- Purpose: hold an insulated 13.3 mm lead upright in front of a transformer's coils, so that it stays off the cabinet and does not pull on its terminal when its far end is moved by hand.
- Datum: midway between two M10 bolts, 30 mm apart in y, on a rail's front face (x = 0). The rail spans z = ±25.
- Lead: vertical at y = 70, tied at z = 210 and 260 with 4.6 mm ties, its axis 13 to 20 mm in front of the rail.
- Live 480 V terminal: 40 mm wide, centred on y = 70 (on 105 in one place), top at z = 76.5. On its front the lead's lug, also live, reaches up to z = 111.5; it is 24 mm wide at its palm and 16.5 mm above the terminal's top. Do not touch either.
- Cabinet panel: x = 88.
- Surroundings: air warmed by the coils.
- Needed: 1200 a year.

The post must start beside a live terminal and end above it, so it is a flat board with a bend in its outline. It is routed from 8 mm GPO-3 laminate, which insulates and needs no mould.

The foot is 60 mm wide and takes both M10 bolts in 11 mm holes, so the post cannot turn. It stays upright to z = 90. Its edge at y = 30 is 20 mm from the nearest terminal, and only above the terminal's top does it lean across to y = 70. There it passes the lead's lug more than 16 mm clear.

The 40 mm head has a pair of 7 mm holes at each tie height. A 12 mm bridge between the holes backs the lead, whose axis then lies 14.7 mm in front of the rail. Corners have an 8 mm radius. The air temperature at the head should be measured before the laminate grade is settled.

The part in OpenSCAD (millimetres):

```openscad
// Lead post. It stands on the rail and leans in over the live terminal, behind the lead; each tie passes a pair of holes. z = 0 is the rail's middle.

$fn = 96;

PLATE = 5;
LEG_PITCH = 270;
CORE_Z = 440;
CLAMP_HEIGHT = 90;
SHELF_Z = CORE_Z + CLAMP_HEIGHT;
X0_Y = 135;
H_Y = -65;
RAIL_HEIGHT = 50;
RAIL_Z = SHELF_Z - PLATE - RAIL_HEIGHT / 2;
BRACKET_PITCH = 30;
LEAD_POST_THICK = 8;
LEAD_POST_FOOT = 60;
LEAD_POST_HEAD = 40;
LEAD_POST_KNEE = 90;
LEAD_POST_CORNER = 8;
TIE_ZS = [710, 760];  // above the floor, like CORE_Z; 210 and 260 above the rail's middle
TIE_HOLE = 7;
TIE_BRIDGE = 12;
TIE_EDGE = 15;
M10_CLEAR = 11;
BOTH = [-1, 1];
LEAD_POST_LEAN = LEG_PITCH + H_Y - X0_Y;
eps = 0.1;

foot = LEAD_POST_FOOT / 2;
head = LEAD_POST_HEAD / 2;
lead_y = LEAD_POST_LEAN;
bottom = -RAIL_HEIGHT / 2;
neck = TIE_ZS[0] - TIE_EDGE - RAIL_Z;
top = TIE_ZS[1] + TIE_EDGE - RAIL_Z;

// Rounds the inner corners, then the outer ones.
module round_corners(r) {
    offset(r = r) offset(delta = -r)
        offset(r = -r) offset(delta = r)
            children();
}

module board() {
    difference() {
        round_corners(LEAD_POST_CORNER)
            polygon([
                [foot, bottom],
                [foot, LEAD_POST_KNEE],
                [lead_y + head, neck],
                [lead_y + head, top],
                [lead_y - head, top],
                [lead_y - head, neck],
                [-foot, LEAD_POST_KNEE],
                [-foot, bottom]
            ]);
        for (s = BOTH) {
            translate([s * BRACKET_PITCH / 2, 0])
                circle(d = M10_CLEAR);
            for (z = TIE_ZS)
                translate([lead_y + s * (TIE_BRIDGE + TIE_HOLE) / 2, z - RAIL_Z])
                    circle(d = TIE_HOLE);
        }
    }
}

rotate([90, 0, 90])
    linear_extrude(height = LEAD_POST_THICK)
        board();
```
